Design the plate that joins a right-angle gearbox to the two sprung carriers of a friction drive.

Datum: the gearbox's output axis and its flange face, z up, x away from the beam that the roller presses on. The gearbox hangs below; its flange is round, 60 across, with a 40 mm pilot 3 mm high and four M5 threads on a 52 mm circle, at 45 degrees to x. The roller starts at z = 18. The carriers sit on top of the plate at y = ±46, each 28 wide, from x = -22 to 44, with M5 threads at x = -12 and 24. The beam's side is at x = -30 and its underside at z = 12; the whole drive moves 3 mm toward it.

The roller is pressed with 700 N along x at z = 32, and drives with up to 270 N along y. Outdoors, 30 a year.

The roller's force acts 32 mm above the flange, so the plate is twisted: 700 N x 32 mm = 22.4 N m, half to each carrier. The weakest section runs through the gearbox's screw holes and the edge of the bore, which leave four strips. Even if the widest, 13 mm, took its half alone, at 10 mm thick it would see 11,200 / (0.22 x 13 x 10²) = 39 MPa of shear, which is little for 6061.

Ten millimetres also keeps the top 2 mm below the beam's underside, so the plate can pass under its edge when the drive moves in.

The blank is sawn from flat bar, 62 by 120 mm. On the mill it gets the 40 mm seat with a lead-in from below, four 5.5 mm holes for the gearbox and four for the carriers. Doing seat and holes in one clamping keeps their pattern true, but the M5 screws have 0.5 mm of play in their holes, so the carriers are set parallel to each other before their screws are tightened. The roller's axis stands as true to them as the plate's two faces are parallel. Anodising suits it to the weather.

The part in CadQuery (millimetres):

```python
"""Motor plate. Its origin is on the roller's axis."""

import cadquery as cq

CLEAR = {3: 3.4, 4: 4.5, 5: 5.5, 6: 6.6, 8: 9, 10: 11}
LEAD_IN = 0.5
GRID = 40
PLATE_T = 10
DRIVE_D = 60
CRAWL_PILOT = 40
CRAWL_PCD = 52
DRIVE_X = GRID + DRIVE_D / 2
MOTOR_PLATE_X = (42, 104)
MOTOR_PLATE_Y = 60
MODULE_SCREW_X = (58, 94)
SLED_Y = 46

plate = (
    cq.Workplane("XY")
    .box(MOTOR_PLATE_X[1] - MOTOR_PLATE_X[0], 2 * MOTOR_PLATE_Y, PLATE_T, centered=False)
    .translate((MOTOR_PLATE_X[0] - DRIVE_X, -MOTOR_PLATE_Y, 0))
)

# A fitting bore with its lead-in.
plate = (
    plate.faces(">Z")
    .workplane(origin=(0, 0, PLATE_T))
    .hole(CRAWL_PILOT)
    .faces("<Z")
    .edges("%CIRCLE")
    .chamfer(LEAD_IN)
)

# Four points on a bolt circle.
plate = (
    plate.faces(">Z")
    .workplane(origin=(0, 0, PLATE_T))
    .polarArray(CRAWL_PCD / 2, 45, 360, 4)
    .hole(CLEAR[5])
)

plate = (
    plate.faces(">Z")
    .workplane(origin=(0, 0, PLATE_T))
    .pushPoints([(x - DRIVE_X, y) for x in MODULE_SCREW_X for y in (-SLED_Y, SLED_Y)])
    .hole(CLEAR[5])
)

result = plate
```
